- Job: the insulating half-case that carries the works of one 63 A, 400 V breaker pole; a cover closes it.
- Datum: X forward from the rail's front face, Y up from the rail's middle, Z from the pole's middle plane toward the cover.
- Rail: 35 high, lips 1 thick; this part hooks over the upper one.
- Rail clip: lies behind X 2, below the rail; its catch grips the lower lip and leads the arc gas out to the rear. Its ears sit on the rivet at (4.9, -34).
- Neighbouring poles: 18 pitch. Panel opening: 46 high, from X 44 forward.
- Toggle: bore 4.4, 9.7 long, turns at (56, -9.6).
- Main pin: 2 x 14, at (46.5, 10), must stand by itself until the cover is on.
- Rivets: 2 mm, at (4.9, ±34), (27.4, 2.8), (40.5, 25.3), (40.5, -26.8) and through the toggle's axis.
- Terminal cages: 13.5 wide, wires enter at X 9.2 to 17.8, top and bottom.
- Terminal screws: M5 x 16, along X at Y ±34.3, turned from the front.
- Coupler to the next pole: 2 mm, swings through the side wall at 8.3 from the main pin; where no pole follows, a plug shuts the slot.
- Window: glued into a 3.3 x 1.8 hole in the front, at (59.55, 7.7, -3.9).
- Main spring: pushes up with 31 N at (51, 21.3).
- Arc gas inside; live parts must stay well away from rail and front.
- 2,000,000 a year.

The cages decide the wall: 18 less 13.5 leaves 2.25 a side, so I take 1.9 of wall, 0.2 for guide ribs and 0.15 of play. The material is flame-retardant polyamide with 30% glass, injection moulded along the pole's width with 0.5 degrees of draft, so all ribs and posts rise from the side wall. Only the window's hole lies across the draw; a slide from the front forms it.

The base ends at the middle plane except at the nose, where its wall runs across the whole pole. That leaves no seam at mid-pole in front of the operator. The back wall laps 5 mm into the cover, which lengthens the path from live parts to the rail.

The rail recess is 35.4, with a 1.2 slot and a hook reaching 1.2 behind a centred lip. Five rivets run in tubes with spigots, 4.0 at the seam and 3.9 at the tip, that locate the cover. The sixth runs inside the toggle's 4.2 axle. The main pin's hole is 1.98, a light press, so the pin stands upright during assembly. Two ribs beside the main spring keep it in place.

CAD program (CadQuery, mm):

```python
"""Base."""

import math

import cadquery as cq

DRAFT = 0.5
LEAN = math.tan(math.radians(DRAFT))
PLAY = 0.1
TIGHT = 0.02
PITCH = 18
HALF = PITCH / 2
FLOOR = 7.1  # inner face of the side walls
END, END_INSIDE = 42, 39.7
SHOULDER, NOSE, NOSE_INSIDE = 44, 22.5, 21.3
FRONT, BACK, FOOT = 61.5, -5, 2
RECESS, HOOK_TIP, LIP_SLOT = 17.7, 16.3, 1.2  # for the 35 x 7.5 hat rail of IEC 60715
OPENING = (-18, -1.4)  # in the nose, for the toggle
CHEEK, CHEEK_R, SEAL_R = 5, 7, 5.9
OUTLINE = [(0, -RECESS), (FOOT, -RECESS), (FOOT, -END), (SHOULDER, -END), (SHOULDER, -NOSE), (60.7, -NOSE), (FRONT, -13),
           (FRONT, OPENING[1]), (60.4, 13), (60.4, NOSE), (SHOULDER, NOSE), (SHOULDER, END), (-3.7, END), (BACK, 22),
           (-3.8, HOOK_TIP), (-LIP_SLOT, HOOK_TIP), (-LIP_SLOT, RECESS), (0, RECESS)]
NOSE_ROOM = [(42, -NOSE_INSIDE), (59.5, -NOSE_INSIDE), (60.2, -13), (60.2, OPENING[1]), (59.2, 13), (59.2, NOSE_INSIDE), (42, NOSE_INSIDE)]
ROOM = [(1.3, -16.4), (3.6, -16.4), (3.6, -38.2), (2.8, -38.2), (2.8, -END_INSIDE), (42, -END_INSIDE), *NOSE_ROOM, (42, END_INSIDE),
        (-2.5, END_INSIDE), (-3.7, 22), (-3, 19), (1.3, 19)]
RELIEF = 0.4  # depth of the sunken fields in the sides and round the screws
FIELD = [(32, 45), (14, 45), (14, 25), (7, 25), (7, -26.7), (14, -26.7), (14, -45), (32, -45)]
BAND = [(20, -18.7), (55, -18.7), (55, 11.5), (20, 11.5)]
PORT, PORT_SIZE, PORT_DEPTH = cq.Vector(46, 17.2), (14.5, 7), 1
STUD, STUD_D = cq.Vector(5, 0), 2  # of the port's plug
WINDOW, WINDOW_SIZE, WINDOW_TAPER = (59.55, 7.7, -3.9), (3.3, 1.8), 12
TOGGLE = cq.Vector(56, -9.6)
MID_RIVET, CLIP_RIVET = (27.4, 2.8), (4.9, -34)
TUBES = [(4.9, 34), (40.5, 25.3), MID_RIVET, (40.5, -26.8), CLIP_RIVET]
RIVETS = [*TUBES, (TOGGLE.x, TOGGLE.y)]
RIVET_D = 2
RIVET_SEAT = 7.2
TUBE_D, SPIGOT_D, SPIGOT_H, AXLE_D, AXLE_TOP = 5.8, 4.1, 4.6, 4.2, 6
LAP = [(2.8, -16.75), (0.9, -16.75), (0.9, 18.6), (-3.3, 18.6), (-4.05, 22), (-3.5, 31.2),
       (-2.45, 31.2), (-3, 22), (-2.45, 19.65), (1.95, 19.65), (1.95, -15.7), (2.8, -15.7)]
LAP_H = 5  # the base's back wall laps into the cover, for creepage to the rail
LIPS = [(33.2, 39.15, 42.6, 40.15), (33.2, -40.15, 42.6, -39.15), (41.7, 21.1, 44.5, 22.2),
        (37, -23.3, 43.1, -22.3), (42.1, -23.3, 43.1, -20.3), (42.1, -21.3, 48.3, -20.3)]
LIP_H, LEDGE = 4, 0.25  # the seam is also lapped beside screws, spring and yoke, and the cover lies on a ledge in the nose
SIDE_MARKS = {0.5: [(32.5, 29, 37, END + 1)], 0.85: [(14, 38, 30, END + 1)], 1.25: [(21.5, 38.4, 28, 41)], 1: [(39, 36.2, 42.5, 39.7)],
              0.6: [(9.1, 29.1, 9.5, 41), (9.1, 29.1, 24.5, 29.5), (10, 32.3, 12, 32.7), (10, 37.3, 12, 37.7),
                    (18.8, 29.1, 19.2, 35.5), (22.5, 26.5, 22.9, 35.5), (18.8, 32.7, 22.9, 33.1)]}
ARROW = [(18.5, 17), (21, 19.5), (21, 18.9), (19.1, 17), (21, 15.1), (21, 14.5)]
SCREW_Y = 34.3
SCREW_D = 5
SCREW_L = 16
SCREW_HOLE = 7
MOUTH, MOUTH_HALF, FUNNEL_Y = (9.2, 17.8), 4.7, 40.3
TONGUE_X = 18.74
TONGUE_T = 1.52
TONGUE_FACE = TONGUE_X + TONGUE_T / 2
HEAD_X = TONGUE_FACE + SCREW_L
CAGE_T = 1.9
CAGE_HALF = 5.8
STRIP_W = 7
BED = STRIP_W / 2 + PLAY
RUNNER_T = 0.91
BRACKET_Y = 20.3
SCREEN = [(26.9, 21.8), (28.1, 21.8), (28.1, 14), (31.5, 12.6), (31, 11.5), (26.9, 13.2)]  # a wall between arc and braid
ADJUSTER_X = 0.2
ADJUSTER_D = 2.5
NUT_Y = 27.9
PLATE_HALF = 6
PLATE_PITCH = 1.9
CHUTE = (14.65, -12)
LINER_T = 1.5
LINER_PEGS = [(8, 1.5), (18, 9)]
YOKE_W = 8


def turned(x, y, angle):
    c, s = math.cos(math.radians(angle)), math.sin(math.radians(angle))
    return cq.Vector(x * c - y * s, x * s + y * c)


def polar(radius, angle):
    return turned(radius, 0, angle)


def heading(v):
    return math.degrees(math.atan2(v.y, v.x))


def corner(a, b, opposite):
    """Angle between the sides a and b of a triangle."""
    return math.degrees(math.acos((a * a + b * b - opposite * opposite) / (2 * a * b)))


OFF, THROW = -45, 82
NECK = 1.55
FLANK = cq.Edge.makeLine(cq.Vector(5, 3.1), cq.Vector(10, NECK))
PIVOT, PIN_D, PIN_L = cq.Vector(46.5, 10), 2, 14
KNUCKLE_R = 2.1
SEAT_X = 4.2
OUTER = 5
POST_R = 9.1
POST_A = -11
LATCH_L = 6.5
LATCH_EYE = 3.2
EYE_A = 10
CRANK_R = 4.5
CRANK_A = 21
LINK_D = 1.5
POST = PIVOT + polar(POST_R, POST_A)
LATCH_A = POST_A + 180 + math.degrees(math.acos(LATCH_L / POST_R))  # the tooth bears straight toward the main pin
RESET = 17  # at off the latch stands so far clear of its prop, which outlasts the play of the pins and the link's tolerance
EYE, LATCHED_EYE = [POST + polar(LATCH_EYE, LATCH_A + EYE_A + clear) for clear in (RESET, 0)]
CRANK = TOGGLE + polar(CRANK_R, CRANK_A)
LINK_L = (EYE - CRANK).Length
REACH = CRANK_R + LINK_L  # at dead centre
SWING = heading(TOGGLE - PIVOT) + corner((TOGGLE - PIVOT).Length, (LATCHED_EYE - PIVOT).Length, REACH) - heading(LATCHED_EYE - PIVOT)
SLEEVE_R = 8.3
SLEEVE_A = 104
COUPLER_D = 2
TRIP = 10
CARRIER_A = -36
HUB_D = 4.4
SPRING_SEAT = PIVOT + turned(SEAT_X, KNUCKLE_R, POST_A)
EAR = 6
TOGGLE_SPRING = (0.4, 3.5, 3, 55, (8.5, 228, 2), (6, 116, 1.5))
POCKET_Y = (28.3, 29.45)
TERMINAL_RIBS = {
    0: [(6.5, POCKET_Y[0], 7.7, 37.2), (39.3, POCKET_Y[0], 40.9, END - 2), (38.5, 26, 43, POCKET_Y[1]),
        (HEAD_X - 1.7, POCKET_Y[0], HEAD_X - 0.2, END - 2)],  # the last takes the screwdriver's push
    BED: [(16, POCKET_Y[0], 22, POCKET_Y[1])],
    CAGE_HALF + CAGE_T / 2 + 0.15: [(7, 37, 34, END - 2), (7, POCKET_Y[0], 34, 31)],  # cage guides
}
RIBS = {
    0: [(7, POCKET_Y[0], 16.6, POCKET_Y[1]), (19.6, POCKET_Y[0], 40, POCKET_Y[1]), (14.7, 25.4, 20.8, 26.55), (19.6, 26, 20.8, 29),  # upper tongue
        (12, 17.8, 13.5, BRACKET_Y - RUNNER_T / 2), (18, BRACKET_Y + RUNNER_T / 2, 19.5, 21.9),  # the bracket bears on these two
        (24.5, 20, 28.1, 21.8),  # stops the opening contact short of the bimetal
        (7, -POCKET_Y[1], 17.9, -POCKET_Y[0]), (20.9, -POCKET_Y[1], 40, -POCKET_Y[0]),  # lower tongue
        (16.7, -29, 17.9, -25.4), (17, -26.55, 28.5, -25.4), (27.3, -26, 28.5, -4),  # gas duct
        (3, -23.2, 7.2, -22), *[(x, -23.2, x + 2.2, -22) for x in (8.8 + 2 * k * PLATE_PITCH for k in range(5))],  # baffle behind the plates
        (-3.9, 26.7, 4, NUT_Y - PLAY), (-3.9, NUT_Y + 2.1, 4, 31.2), (ADJUSTER_X + 2.6, 27, 4, 33),  # calibration nut
        (46.9, -20, 48.1, 1.3), (43, 0.1, 48, 1.3), (42, -22, 48.1, -19.4), (41.2, -25, 43, -19.4)],  # yoke
    2.4: [(3.15, -4.3, 4.3, -2.3)],  # arc runner
    2.9: [(-3.5, NUT_Y - 0.5, 3, 30.5), (SPRING_SEAT.x - 2, 20.1, SPRING_SEAT.x + 3.5, NOSE_INSIDE)],
    3.4: [(44.6, -16, 45.5, -3)],
    BED: [(11, 26, 16, 29), (-4, 21.4, 3.3, 23.4), (22, -29, 25, -26), (25.7, -20, 28, -4), (1, -15, 3.6, -4)],
    YOKE_W / 2 + PLAY: [(45, -16, 47.4, -3)],
    EAR - 1.2: [(FOOT + 1, CLIP_RIVET[1] - 3.8, 8.6, CLIP_RIVET[1] + 3.8)],
    PLATE_HALF + PLAY: [(3, CHUTE[1] - 8.8, 26, CHUTE[1] - 7.6), (3, CHUTE[1] + 7.6, 26, CHUTE[1] + 8.8)],  # arc chute
}


def block(x0, y0, x1, y1):
    return [(x0, y0), (x1, y0), (x1, y1), (x0, y1)]


def both_ends(blocks):
    return [*blocks, *[(x0, -y0, x1, -y1) for x0, y0, x1, y1 in blocks]]


def group(solids):
    return cq.Workplane().newObject(solids)


def inset(points, distance):
    """The polygon with each of its sides moved inward by the distance."""
    points = [cq.Vector(p) for p in points]
    sides = list(zip(points, points[1:] + points[:1]))
    inward = math.copysign(1, sum(a.cross(b).z for a, b in sides)) * distance
    normals = [cq.Vector(a.y - b.y, b.x - a.x).normalized() for a, b in sides]
    return [p + (m + n) * (inward / (1 + m.dot(n))) for p, m, n in zip(points, normals[-1:] + normals[:-1], normals)]


def drafted(points, z, height):
    """A prism that stands on the polygon at z, up or down, and narrows by the mould's draft."""
    near = [cq.Vector(p) + cq.Vector(0, 0, z) for p in points]
    far = [p + cq.Vector(0, 0, z + height) for p in inset(points, abs(height) * LEAN)]
    sides = [(a, b, c, d) for a, b, c, d in zip(near, near[1:] + near[:1], far[1:] + far[:1], far)]
    faces = [cq.Face.makeFromWires(cq.Wire.makePolygon(outline, close=True)) for outline in (near, far, *sides)]
    return cq.Solid.makeSolid(cq.Shell.makeShell(faces))


def drafted_disc(diameter, centre, z, height):
    radius = diameter / 2
    return cq.Solid.makeCone(radius, radius - abs(height) * LEAN, abs(height),
                             cq.Vector(centre) + cq.Vector(0, 0, z), cq.Vector(0, 0, math.copysign(1, height)))


def arc_slot(centre, radius, start, sweep_angle, width, z):
    """Outline of a slot along an arc."""
    centre = centre + cq.Vector(0, 0, z)
    half, middle, end = width / 2, start + sweep_angle / 2, start + sweep_angle
    inner = [centre + polar(radius - half, a) for a in (start, middle, end)]
    outer = [centre + polar(radius + half, a) for a in (end, middle, start)]
    return cq.Wire.assembleEdges([
        cq.Edge.makeThreePointArc(*inner),
        cq.Edge.makeThreePointArc(inner[2], centre + polar(radius, end) + polar(half, end + 90), outer[0]),
        cq.Edge.makeThreePointArc(*outer),
        cq.Edge.makeThreePointArc(outer[2], centre + polar(radius, start) + polar(half, start - 90), inner[0]),
    ])


# The shell lies on its outer side; its rim is still as high as the pole is wide.
base = group([solid for amount in (FLOOR - HALF, FLOOR + HALF)
              for solid in (drafted(OUTLINE, -FLOOR, amount), drafted_disc(2 * CHEEK_R, TOGGLE, -FLOOR, amount))]).combine()
base = base.edges("<Z").filter(lambda e: abs(e.Center().y) > END - 0.5).fillet(1.3)
base = base.cut(group([drafted(ROOM, HALF, -FLOOR - HALF)]))
link_w = LINK_D + 0.8  # room for the link
base = base.cut(group([cq.Solid.makeLoft([
    arc_slot(TOGGLE, CRANK_R, CRANK_A, THROW, link_w, HALF),
    arc_slot(TOGGLE, CRANK_R, CRANK_A, THROW, link_w - 2 * (FLOOR + HALF) * LEAN, -FLOOR),
], True)]))

for top in sorted({*RIBS, *TERMINAL_RIBS}):
    ribs = RIBS.get(top, []) + both_ends(TERMINAL_RIBS.get(top, []))
    base = base.union(group([drafted(block(*rib), -FLOOR, FLOOR - top) for rib in ribs]))
for diameter, top, centres in ((TUBE_D, 0, TUBES), (TUBE_D, CHEEK, [TOGGLE]), (HUB_D, OUTER + PLAY, [PIVOT]),
                               (4.4, BED + LINER_T, LINER_PEGS), (2, BED + PLAY, LINER_PEGS)):
    base = base.union(group([drafted_disc(diameter, centre, -FLOOR, FLOOR - top) for centre in centres]))

for end in (1, -1):
    for depth, x0, x1, half in ((0.6, 4, SHOULDER + 6, 5.2), (1.05, 31.5, 37, FLOOR), (0.9, 39, 42.7, HALF + 1)):  # steps in the end face
        step = cq.Sketch().rect(x1 - x0, 2 * half).vertices().fillet(5 if x1 > SHOULDER else 0.3)
        plane = cq.Plane(((x0 + x1) / 2, end * (END - depth), 0), (1, 0, 0), (0, end, LEAN))
        base = base.cut(cq.Workplane(plane).placeSketch(step).extrude(2))
    mouth = [(MOUTH[0], end * 39), (MOUTH[1], end * 39), (MOUTH[1], end * END), (MOUTH[0] + FUNNEL_Y - END, end * END),
             (MOUTH[0], end * FUNNEL_Y)]  # wire mouth
    base = base.cut(group([drafted(mouth, 0, -MOUTH_HALF)]))
    plane = cq.Plane((SHOULDER - RELIEF, end * SCREW_Y, 0), (0, end, 0), (1, 0, LEAN))
    base = base.cut(cq.Workplane(plane).center(5, 0).slot2D(10 + 10.2, 10.2).extrude(1))
    base = base.cut(cq.Workplane("YZ", origin=(SHOULDER, end * SCREW_Y, 0)).circle(SCREW_HOLE / 2).extrude(-6))
    base = base.cut(cq.Workplane("YZ", origin=(HEAD_X, end * SCREW_Y, 0)).circle((SCREW_D + 0.6) / 2).extrude(-2))
# way in to the calibration screw
base = base.cut(group([drafted(block(-1.7, END_INSIDE - 1, ADJUSTER_X + 1.1, END + 1), 0, -2.7)]))
base = base.cut(cq.Workplane("XZ", origin=(ADJUSTER_X, 26, 0)).circle((ADJUSTER_D + 0.3) / 2).extrude(-6))
# gas vent into the rail catch's duct
base = base.cut(group([drafted(block(FOOT - 1, -POCKET_Y[0], FOOT + 2, -23.5), 0, -4)]))

side = cq.Workplane("XY", origin=(0, 0, -HALF))
for outline, run_out, slope in ((FIELD, 31.5, 0.1), (BAND, 52, 0.04)):  # air gap between neighbours, running out toward the front
    ramp = (
        cq.Workplane("XZ")
        .polyline([(0, -HALF), (run_out, -HALF), (run_out - RELIEF / slope, RELIEF - HALF), (0, RELIEF - HALF)])
        .close()
        .extrude(END + 5, both=True)
    )
    field = (
        side.polyline(outline).close().extrude(RELIEF)
        .edges("|Z").filter(lambda e: abs(e.Center().y) < 30).fillet(1.5)
        .intersect(ramp)
        .cut(side.center(*MID_RIVET).circle(9.2 / 2).extrude(RELIEF))
    )
    base = base.cut(field)
# seats for an auxiliary switch
base = base.cut(side.center(14, 14.4).slot2D(16, 8, 90).extrude(0.7))
base = base.cut(side.center(0, 29).circle(4 / 2).extrude(0.7))
for depth, marks in SIDE_MARKS.items():
    base = base.cut(group([side.polyline(block(*mark)).close().extrude(depth).val() for mark in both_ends(marks)]))
# arrow beside the seat
for outline in (ARROW, block(22.4, 15.7, 22.9, 18.3), block(24.6, 15.4, 25.1, 18.6)):
    base = base.cut(side.polyline(outline).close().extrude(0.6))
base = base.cut(side.center(PORT.x, PORT.y).slot2D(*PORT_SIZE).extrude(PORT_DEPTH))
sleeve_slot = arc_slot(PIVOT, SLEEVE_R, SLEEVE_A - TRIP, SWING + TRIP, COUPLER_D + 0.6, -HALF)
base = base.cut(group([cq.Solid.extrudeLinear(sleeve_slot, [], cq.Vector(0, 0, HALF - FLOOR))]))
stud = PORT + STUD
base = base.cut(side.center(stud.x, stud.y).circle(STUD_D / 2).extrude(HALF - FLOOR))
base = base.cut(side.center(TOGGLE.x + SEAL_R, TOGGLE.y).circle(1 / 2).extrude(HALF - CHEEK))  # for a sealing wire
base = base.cut(group([cq.Solid.makeCone(2.6, 2.1, HALF - RIVET_SEAT, cq.Vector(x, y, -HALF), cq.Vector(0, 0, 1))
                       for x, y in RIVETS if (x, y) != CLIP_RIVET]))
base = base.cut(side.center(CLIP_RIVET[0] - 2, CLIP_RIVET[1]).slot2D(4 + 5.2, 5.2).extrude(HALF - EAR))

# only the nose's wall runs on across the whole pole
base = base.cut(group([drafted(block(BACK - 1, -END - 1, SHOULDER + PLAY, END + 1), HALF, -HALF)]))
base = base.cut(group([drafted(block(TOGGLE.x + 3.5, OPENING[0], FRONT + 3, OPENING[1]), HALF, -HALF - CHEEK)]))
ledge = [(p.x, p.y) for p in inset(NOSE_ROOM, -LEDGE)]
base = base.cut(cq.Workplane("XY", origin=(0, 0, FLOOR)).polyline(ledge).close().extrude(HALF))

# the toggle's two stops
on = [TOGGLE + turned(p.x, p.y, OFF + THROW) for p in FLANK.positions([0.32, 0.45])]
off = [TOGGLE + turned(p.x, -p.y, OFF) for p in FLANK.positions([0.32, 0.8])]
base = base.union(group([
    drafted([*on, (FRONT - PLAY, OPENING[1]), (60.3, -0.4), (58.9, -3)], -FLOOR, FLOOR + CHEEK - PLAY),
    drafted([*off, (60.9, -18.4), (59.9, -18.8), (58.1, -16.9)], -FLOOR, FLOOR + CHEEK - PLAY),
]))
# the carrier's stop and the braid's screen
carrier_stop = [PIVOT + turned(x, y, POST_A + CARRIER_A) for x, y in block(8, -7, 10.2, 0)]
base = base.union(group([drafted(outline, -FLOOR, FLOOR - 1.5) for outline in (carrier_stop, SCREEN)]))
# the main spring's pocket
base = base.union(group([
    drafted(block(SPRING_SEAT.x + s * 2.9, 20.5, SPRING_SEAT.x + s * 3.9, NOSE - 0.5), -FLOOR, FLOOR + 2.4) for s in (1, -1)
]))
base = base.union(group([drafted(LAP, -FLOOR, FLOOR + LAP_H)]))
base = base.union(group([drafted(block(*lip), -FLOOR, FLOOR + LIP_H) for lip in LIPS]))

# spigots, axle and spring stud
radius, angle, diameter = TOGGLE_SPRING[4]
for d, top, centres in ((SPIGOT_D, SPIGOT_H, TUBES), (AXLE_D, AXLE_TOP, [TOGGLE]), (diameter, -CHEEK, [TOGGLE + polar(radius, angle)])):
    amounts = [EAR + top, *([EAR - FLOOR] if top < 0 else [])]
    base = base.union(group([drafted_disc(d, centre, -EAR, amount) for centre in centres for amount in amounts]))
base = base.cut(group([drafted_disc(RIVET_D + 4 * PLAY, rivet, -RIVET_SEAT, 2 * FLOOR) for rivet in RIVETS]))
# holds the main pin upright until the cover is on
base = base.cut(cq.Workplane("XY").center(PIVOT.x, PIVOT.y).circle((PIN_D - TIGHT) / 2).extrude(-PIN_L / 2))

window = cq.Workplane(cq.Plane(WINDOW, (0, 0, 1), (1, 0, 0)))
base = base.cut(window.slot2D(*WINDOW_SIZE).extrude(2, taper=-WINDOW_TAPER))
base = base.cut(window.slot2D(*WINDOW_SIZE).extrude(-0.5))

result = base
```
